- Turns the hollow input shaft of a strain-wave reducer in a robot's elbow.
- Datum: the input shaft's end face; plus is towards the reducer.
- Input shaft: 42 mm outside, 28 mm bore, with four M3 threads, 9 mm deep, on a 35 mm circle.
- Pinion: module 1, 20°, 40 teeth, 50 mm away, teeth from −10 to +6 mm.
- A 25 mm cable tube, which turns slowly with the forearm, runs through the middle.
- Housing wall at −11 mm, reducer's fixed ring at +8 mm.
- 1.9 N m, 4.8 N m peak, 3,000 rpm.
- In grease, 150 a year.

With the pinion's 40 teeth and 50 mm between axes, the wheel gets 60. It is hobbed and case-hardened 16MnCr5, 14 mm wide from −9 to +5 mm, which keeps it inside the pinion's width and clear of both neighbours.

A 42 mm register, 5 mm deep and ground, slips over the shaft and centres the teeth. The web behind it is 5.5 mm thick and is screwed to the shaft's end, so an M3 × 12 has 6.5 mm of thread.

The screw heads must not stand out towards the housing wall. Four separate 6 mm counterbores would leave only 0.5 mm of steel beside the 28 mm bore, and that would harden right through. So one turned recess, 44 mm across and 3.5 mm deep, holds all four heads. About 7 mm of rim remains under the teeth.

The model, in CadQuery:

```python
"""J4 wheel. The input shaft's end face, the brief's datum, is at z = 50; +z is towards the reducer."""

import math
import cadquery as cq

LEAD = 0.5  # lead-in chamfer
CLEAR = {3: 3.4}


def polar(radius, angle):
    return radius * math.cos(math.radians(angle)), radius * math.sin(math.radians(angle))


def circle(count, pcd, first=0):
    return [polar(pcd / 2, first + 360 * k / count) for k in range(count)]


J4_SHAFT = 42
J4_HOLLOW = 28
J4_WHEEL_POINTS = circle(4, 35, 45)
J4_WHEEL = (1, 60, 41, 55, 0.06)  # module, teeth, start, end, backlash
J4_WHEEL_RECESS, J4_WHEEL_WEB = 44, (44.5, 50)  # one recess takes all four screw heads; the web's two faces
J4_WHEEL_BLANK = 61.9


def spun(points):
    """The solid of revolution through (diameter, z) points."""
    return (
        cq.Workplane("XZ")
        .polyline([(d / 2, z) for d, z in points])
        .close()
        .revolve(360, (0, 0, 0), (0, 1, 0))
    )


def tooth_flank(module, teeth, backlash):
    """(radius, half angle) along an involute flank of 20 degrees, from the root to the tip."""
    pitch = module * teeth / 2
    base, root, tip = pitch * math.cos(math.radians(20)), pitch - 1.25 * module, pitch + module
    involute = lambda r: math.tan(a := math.acos(min(base / r, 1))) - a
    half = (math.pi * module / 2 - backlash) / (2 * pitch) + involute(pitch)
    return [(r, math.degrees(half - involute(r))) for r in (root, pitch, tip)]


def spur_gear(module, teeth, start, end, backlash):
    """A spur gear with a tooth on +x."""
    step = 360 / teeth
    (root, foot), (pitch, half), (tip, land) = tooth_flank(module, teeth, backlash)
    outline = cq.Workplane("XY", origin=(0, 0, start)).moveTo(*polar(root, -foot))
    for a in (k * step for k in range(teeth)):
        outline = (
            outline
            .threePointArc(polar(pitch, a - half), polar(tip, a - land))
            .threePointArc(polar(tip, a), polar(tip, a + land))
            .threePointArc(polar(pitch, a + half), polar(root, a + foot))
            .threePointArc(polar(root, a + step / 2), polar(root, a + step - foot))
        )
    return outline.close().extrude(end - start)


start, end = J4_WHEEL[2:4]
blank = spun([
    (J4_WHEEL_BLANK - 2 * LEAD, start),
    (J4_WHEEL_BLANK, start + LEAD),
    (J4_WHEEL_BLANK, end - LEAD),
    (J4_WHEEL_BLANK - 2 * LEAD, end),
    (J4_SHAFT + 2 * LEAD, end),
    (J4_SHAFT, end - LEAD),
    (J4_SHAFT, J4_WHEEL_WEB[1]),
    (J4_HOLLOW + 2 * LEAD, J4_WHEEL_WEB[1]),
    (J4_HOLLOW, J4_WHEEL_WEB[1] - LEAD),
    (J4_HOLLOW, J4_WHEEL_WEB[0] + LEAD),
    (J4_HOLLOW + 2 * LEAD, J4_WHEEL_WEB[0]),
    (J4_WHEEL_RECESS, J4_WHEEL_WEB[0]),
    (J4_WHEEL_RECESS, start + LEAD),
    (J4_WHEEL_RECESS + 2 * LEAD, start),
])
holes = (
    cq.Workplane("XY", origin=(0, 0, J4_WHEEL_WEB[0]))
    .pushPoints(J4_WHEEL_POINTS)
    .circle(CLEAR[3] / 2)
    .extrude(6)
)

result = blank.cut(holes).intersect(spur_gear(*J4_WHEEL))
```
